The turning fork of a warehouse robot needs an outer cover over its drives and cables.

Datum: the turn axis, on top of the fork's base; x across, y toward the loading end, z up.

- Two plates, 8 thick and centred on x = ±272, have tops at z = 294.5 from y = -240 to 235. They can be tapped. Lower down the plates run from y = -276 to 320, and their front ends stand upright to z = 272.
- A kerb round the base reaches x = ±330 and y = -352, and is 34 high. The cover should overlap it.
- Totes 400 wide and 280 high enter over the end at y = 335 and rest at z = 88. The moving arms beside them reach x = ±262.
- Antennas, 18 thick, stand outside at x = ±368, y = -290.
- The turning cover must stay within 485 of the axis.
- It comes off from above for service.
- 500 a year; the maker won't pay for large moulding tools.

A full tote stands well above the side plates, so the cover can't be a closed box. It is a tub turned upside down, with the loading end cut away and a window 524 wide in its top, open toward that end. What remains on top is a strip across the back and a ledge on each side, which lies on the plates. Six M4 screws hold it there and come out from above.

Vacuum-formed ABS suits a piece 680 wide and about 700 long at this volume. The wall is drawn as 3.5 throughout. Forming stretches the sheet to about twice its area, so a mean wall of 3.5 takes a sheet of about 7; the top stays thicker, and the sides come out thinner. The sides lean in by 3 degrees so that the cover leaves its tool, and the upper edges are rounded by 16. A bevel runs along the top of each side.

The lower edge is at z = 28, so it overlaps the kerb by 6. At the back, the corners are cut off at an angle and stay well clear of the antennas. The farthest corner is 464 from the axis, inside the limit.

At the loading end a short wall on each side closes the space beside the arms. It leans back toward the plate's front end. With its foot in line with the fork's end at y = 335, it would miss the plate by only 0.3 at z = 272, which vacuum forming can't hold. So both walls stand 2 farther out, at y = 337, and the gap is 2.2.

CAD program (CadQuery, mm):

```python
"""Fork shroud. Here z is counted from the floor, with the fork at its lowest: the top of the fork's base is at z = 222."""

import math
import cadquery as cq

HALF = 460
FORK_FRONT = 335
SHROUD_FRONT = FORK_FRONT + 2  # in line with the fork's end, the short walls would lean to within 0.3 of the plates
SHROUD_Z, SHROUD_HALF, SHROUD_APEX, SHROUD_FACET, SHROUD_MOUTH = (250, 520), 340, -365, [(255, -328), (340, -240)], 280
SHROUD_SHOULDER = (42, 55)  # a bevel along each side's top: width and height on an upright side; the lean leaves 30 by 39
SHROUD_WINDOW, SHROUD_SCREWS, SHROUD_WALL = (262, -292), (-215, 20, 200), 3.5
FIXED_X = 272
SIDES = (-1, 1)
CLEAR = {3: 3.4, 4: 4.5, 5: 5.5, 6: 6.6, 8: 9, 10: 11, 12: 13.5}


def shroud_outline():
    half = [(*SHROUD_FACET[0], 40), (*SHROUD_FACET[1], 50), (SHROUD_HALF, SHROUD_FRONT, 35), (SHROUD_MOUTH, SHROUD_FRONT, 4), (SHROUD_MOUTH, SHROUD_FRONT + 80, 35)]
    corners = half + [(-x, y, r) for x, y, r in half[::-1]]
    points = [cq.Vector(x, y, 0) for x, y, _ in corners]
    front = cq.Edge.makeThreePointArc(points[-1], cq.Vector(0, SHROUD_APEX, 0), points[0])
    face = cq.Face.makeFromWires(cq.Wire.assembleEdges([front, *cq.Wire.makePolygon(points).Edges()]))
    for x, y, r in corners:
        corner = min(face.Vertices(), key=lambda v: math.hypot(v.X - x, v.Y - y))
        face = face.fillet2D(r, [corner])
    return face


def shroud_form(inset=0):
    face = shroud_outline()
    if inset:
        face = cq.Face.makeFromWires(face.outerWire().offset2D(-inset)[0])
    (width, height), (low, top) = SHROUD_SHOULDER, SHROUD_Z
    x = SHROUD_HALF - inset * math.hypot(width, height) / height
    walls = cq.Solid.extrudeLinear(face, cq.Vector(0, 0, top - low - inset), 3)  # the walls lean in to leave the tool
    form = cq.Workplane(obj=walls).translate((0, 0, low))
    for s in SIDES:
        shoulder = (
            cq.Workplane("XZ", origin=(0, FORK_FRONT + 100, 0))
            .polyline([(s * (x - 2 * width), top + height), (s * (x + width), top + height), (s * (x + width), top - 2 * height)])
            .close()
            .extrude(FORK_FRONT + 100 - SHROUD_APEX)
        )
        form = form.cut(shoulder)
    return form.faces().filter(lambda f: f.normalAt().z > 0.3).edges().fillet(16 - inset)


SHROUD_END = SHROUD_FRONT + 4

end = cq.Workplane("XY", origin=(0, SHROUD_END, 0)).box(2 * HALF, 500 - SHROUD_END, 600, centered=(True, False, False))
window = (
    cq.Workplane("XY", origin=(0, SHROUD_WINDOW[1], SHROUD_Z[1]))
    .box(2 * SHROUD_WINDOW[0], FORK_FRONT + 30 - SHROUD_WINDOW[1], 40, centered=(True, False, True))
    .edges("|Z and <Y")
    .fillet(20)
)
screws = (
    cq.Workplane("XY", origin=(0, 0, SHROUD_Z[1] - 20))
    .pushPoints([(x, y) for x in (-FIXED_X, FIXED_X) for y in SHROUD_SCREWS])
    .circle(CLEAR[4] / 2)
    .extrude(40)
)

result = shroud_form().cut(shroud_form(SHROUD_WALL)).cut(end).cut(window).cut(screws)
```
